- Joins a small gearmotor to the frame of a worm drive that raises a camera.
- Datum: the motor's face, positive toward the frame; the worm's axis is the centre.
- Motor: 32 mm across, pilot 17 mm, four M3 threads on a 26 mm circle at 45 degrees.
- Frame: face at 6 mm, with a 24 mm bore and M3 threads at (±14.5, ±13).
- Worm bearing in that bore: its outer ring's face lies at 8 mm. A 0.3 mm shim goes before it, and 0.05 mm of play must remain.
- The worm's nose, 11 mm thick, passes through the middle.
- The worm pushes toward the motor with up to 1.4 kN, which must not reach the gearbox.
- Sealed, dry housing; 100 a year.

One piece has to centre the motor on the worm and also hold back the worm's thrust. Milled 6061 gives both fits in one clamping.

The plate is 38 × 32 mm and fills the 6 mm between motor and frame. A ring-shaped spigot, 23.97 mm across, enters the frame's bore and stands out 1.65 mm. That is the 2 mm to the bearing, less shim and play. It presses on the outer ring only, since its own bore is 20.5 mm. The thrust goes from there into four M3 screws, 350 N each, and the gearmotor feels none of it.

The motor's screws go in from the frame's side. Their heads lie in 3.2 mm counterbores, which notch the spigot in four places, so the frame can close over them. The plate's own screws stand just outside the motor's round case, where a key reaches them.

CAD program (CadQuery, mm):

```python
"""Lift motor plate."""

import math
import cadquery as cq

SIDES = (1, -1)
CLEAR = {2: 2.4, 3: 3.4, 4: 4.5, 5: 5.5, 8: 9}
SLIP = 0.04
SEAT = {608: 22.01, 6902: 28.01, 7901: 24.01}
FRAME_OUT = 39
FRAME_BELOW = 16
WORM_FRONT = -37
LIFT_PLATE_T = 6
LIFT_PILOT = 17
LIFT_PCD = 26
SHIM_T, WORM_PLAY = 0.3, 0.05  # the shim is chosen to leave the worm's angular-contact bearings this play
LIFT_PLATE_SCREWS = [(s * 14.5, t * 13) for s in SIDES for t in SIDES]


def sin(degrees):
    return math.sin(math.radians(degrees))


def cos(degrees):
    return math.cos(math.radians(degrees))


def circle_of(pcd, start=0, count=4):
    """Points on a bolt circle."""
    return [(pcd / 2 * cos(start + 360 * k / count), pcd / 2 * sin(start + 360 * k / count)) for k in range(count)]


LIFT_PLATE, SPIGOT_L, SPIGOT_BORE = (38, 2 * FRAME_BELOW), FRAME_OUT + WORM_FRONT - SHIM_T - WORM_PLAY, 20.5

result = (
    cq.Workplane("XY")
    .rect(*LIFT_PLATE)
    .extrude(LIFT_PLATE_T)
    .edges("|Z")
    .fillet(2)
    # centres the motor, and takes the worm's forward thrust from the bearing's outer ring, through the shim
    .faces(">Z")
    .workplane(origin=(0, 0, 0))
    .circle((SEAT[7901] - SLIP) / 2)
    .circle(SPIGOT_BORE / 2)
    .extrude(SPIGOT_L)
    .faces("<Z")
    .workplane(origin=(0, 0, 0))
    .cskHole(LIFT_PILOT + SLIP, LIFT_PILOT + SLIP + 0.8, 90)
    # the screw heads' counterbores also cut through the spigot
    .faces(">Z")
    .workplane(origin=(0, 0, 0))
    .pushPoints(circle_of(LIFT_PCD, 45))
    .cboreHole(CLEAR[3], 6, SPIGOT_L + 3.2)
    .pushPoints(LIFT_PLATE_SCREWS)
    .hole(CLEAR[3])
)
```
